- Cools four power transistors on a circuit board, in a fan-driven air stream.
- Datum: the face on which the transistors lie (x = 0, sink toward +x); y along the row, from its middle; z = 0 on the board.
- Transistors: insulated TO-220, 10.2 wide, tabs 2.6 thick, at y -18, -6, 6 and 18. Each is held by an M3 x 8 screw at z 15.8.
- Heat: up to 4 W each, 16 W in all.
- Air runs along y, at up to 50 °C where it enters the unit.
- Held from below by two M3 x 6 screws through the 1.6 mm board, at y +-20, 3 mm behind the face.
- Room: 19 mm deep, 55 long, 27 high.
- 100,000 a year: two per unit, alike.

Air along the row and a constant section suit an extrusion: aluminium 6063-T6, sawn to 50 mm, then drilled and tapped in a jig. The length covers the outer transistors, which end at y +-23.1.

The spine is 6 mm thick. The transistor screws reach 5.4 mm into it, so the thread is well used and no tip sticks out. It also leaves 1.5 mm of metal on each side of the two M3 holes from below.

Seven fins, 12 mm long and 1.2 mm thick, stand at 3.2 mm pitch, with 2.0 mm gaps for the air. Together their sides give 7 x 2 x 12 x 50 = 8,400 mm². At the height of the transistor screws the gap is 3.4 mm, so that drill and tap can run out between two fins without cutting them.

At 25.1 mm high, the sink stays inside the room above the board. The transistors' temperature must still be measured in the real air stream.

CAD program (OpenSCAD, mm):

```openscad
// Heat sink. The transistors lie on the face x = 0.

$fn = 96;

SINK_LENGTH = 50;
SINK_HEIGHT = 25.1;
SPINE = 6;
FIN = 1.2;
FIN_LENGTH = 12;
FIN_PITCH = 3.2;
FET_Y = [-18, -6, 6, 18];
FET_HOLE_Z = 15.8;
SINK_SCREW_Y = [-20, 20];

gap = 3.4;
fins = [
    for (side = [[-1, 4], [1, 3]])
        for (n = [0 : side[1] - 1])
            FET_HOLE_Z + side[0] * ((gap + FIN) / 2 + n * FIN_PITCH)
];
fillet = 0.4;
eps = 0.01;

module profile() {
    // rounds the outer and the inner corners
    offset(r = -fillet) offset(r = 2 * fillet) offset(delta = -fillet) {
        square([SPINE, SINK_HEIGHT]);
        for (z = fins)
            translate([SPINE - eps, z - FIN / 2])
                square([FIN_LENGTH + eps, FIN]);
    }
}

module fet_hole() {
    flat = gap - 2 * fillet + 2 * eps;
    intersection() {
        translate([-eps, 0, 0])
            rotate([0, 90, 0])
                cylinder(d = 3, h = SPINE + 2 * eps);
        union() {
            translate([-1, -2, -2])
                cube([SPINE + 1, 4, 4]);
            translate([0, -2, -flat / 2])
                cube([SPINE + 1, 4, flat]);
        }
    }
}

module fet_holes() {
    for (y = FET_Y)
        translate([0, y, FET_HOLE_Z])
            fet_hole();
}

module screws() {
    for (y = SINK_SCREW_Y)
        translate([SPINE / 2, y, -eps]) {
            cylinder(d = 3, h = 6 + eps);
            cylinder(d = 2.5, h = 8 + eps);
        }
}

module sink() {
    difference() {
        rotate([90, 0, 0])
            linear_extrude(SINK_LENGTH, center = true)
                profile();
        fet_holes();
        screws();
    }
}

sink();
```
